- The turning member of a holding brake: squeezed between two flat steel plates with 1,020 N, it must hold at least 18 N m.
- It rides on a splined steel hub and slides along it by 0.1 mm when the brake releases. Hub: 16 teeth, 42 mm over the tips, 37 mm at the roots, tips 2.4 mm wide, flanks at 25° to the tooth's centreline.
- Lost motion between hub and disc: under 1°.
- The disc and a 6 mm armature share the 12.2 mm between the magnet's pole face and the fixed plate; 0.2 mm must stay free.
- Three 8 mm spacers stand round the disc, from 45.5 mm off the axis. In assembly three screw heads pass its rim, 45.2 mm from the axis, and come to rest beside the armature.
- Up to 1,500 rpm when released, dry and warm.
- 6,000 discs a year.

A disc made wholly of friction compound needs no bonded linings. It is a fibre-filled phenolic, pressed hot with its spline, then faced on both sides to 6 mm, since its thickness sets the free gap.

The outside is 88 mm, 1.2 mm clear of the screw heads. Inside 64 mm each face is relieved by 0.5 mm, so rubbing stays at a mean radius of 38 mm. At a friction of 0.28, 1,020 N × 2 × 0.28 × 0.038 m = 21.7 N m. Pressure is only 0.36 MPa.

The spline has 1° of draft to leave the press tool. Play is 0.1 mm on each flank at the narrow end, which is about 0.65° of lost motion there. Sixteen teeth share the torque at roughly 70 N each. A lead-in on one side, about 0.7 mm deep at the tips of the disc's teeth, helps the disc onto the hub.

The model, in build123d:

```python
"""Friction disc. Its two rubbing faces are machined, since its thickness sets the air gap."""

from math import cos, radians, sin, tan
from build123d import *

DRAFT = 1  # degrees, on the rim and in the spline
CORE_DRAFT = 2.5  # degrees; only the default of lean(), not used on this disc
DISC_T = 6
DISC_OD, LINING_ID, DISC_RELIEF, DISC_LEAD_IN = 88, 64, 0.5, 1
SPLINES, SPLINE_OD, SPLINE_ROOT, SPLINE_TIP, SPLINE_FLANK = 16, 42, 37, 2.4, 25
SPLINE_PLAY = 0.1  # on each flank, at the disc's narrow end: under 0.7 degrees of backlash


def polar(r, angle):
    return r * cos(radians(angle)), r * sin(radians(angle))


def turned(points, angle):
    c, s = polar(1, angle)
    return [(x * c - y * s, x * s + y * c, *rest) for x, y, *rest in points]


def lean(height, angle=CORE_DRAFT):
    return height * tan(radians(angle))


def outline(points, plane=Plane.XY):
    """A closed outline through (x, y) or (x, y, corner radius)."""
    with BuildSketch(plane) as sketch:
        area = sum(a[0] * b[1] - b[0] * a[1] for a, b in zip(points, points[1:] + points[:1]))
        Polygon(*[p[:2] for p in (points if area > 0 else points[::-1])], align=None)
        for x, y, radius in (p for p in points if len(p) == 3):
            fillet(sketch.vertices().sort_by_distance((x, y, 0))[0], radius)
    return sketch.sketch


def section(points):
    """The half section (r, z) of a round piece."""
    return outline(points, Plane.XZ)


def both_sides(points):
    return points + [(x, -y, *rest) for x, y, *rest in points[::-1]]


def spline(play=0):
    """play is square to tips and flanks."""
    root, tip = SPLINE_ROOT / 2 - 0.2, SPLINE_OD / 2
    half_tip = SPLINE_TIP / 2 + lean(play, 45 - SPLINE_FLANK / 2)
    tooth = [(root + play, -half_tip - lean(tip - root, SPLINE_FLANK)), (tip + play, -half_tip)]
    return [p for k in range(SPLINES) for p in turned(both_sides(tooth), 360 * k / SPLINES)]


stock = 0

r0, r1, r2 = SPLINE_ROOT / 2 - 1, LINING_ID / 2, DISC_OD / 2
with BuildPart() as part:
    revolve(section([(r0, DISC_RELIEF), (r1 - 1, DISC_RELIEF), (r1 + 2 * stock, -stock), (r2, -stock), (r2 - lean(DISC_T, DRAFT), DISC_T + stock), (r1 + 2 * stock, DISC_T + stock),
                     (r1 - 1, DISC_T - DISC_RELIEF), (r0, DISC_T - DISC_RELIEF)]), Axis.Z)
    extrude(outline(spline(SPLINE_PLAY + lean(DISC_T - DISC_RELIEF, DRAFT))), DISC_T, taper=DRAFT, mode=Mode.SUBTRACT)
    revolve(section([(0, DISC_RELIEF), (SPLINE_OD / 2 + 0.5, DISC_RELIEF), (r0, DISC_RELIEF + DISC_LEAD_IN), (0, DISC_RELIEF + DISC_LEAD_IN)]), Axis.Z, mode=Mode.SUBTRACT)

result = part.part
```
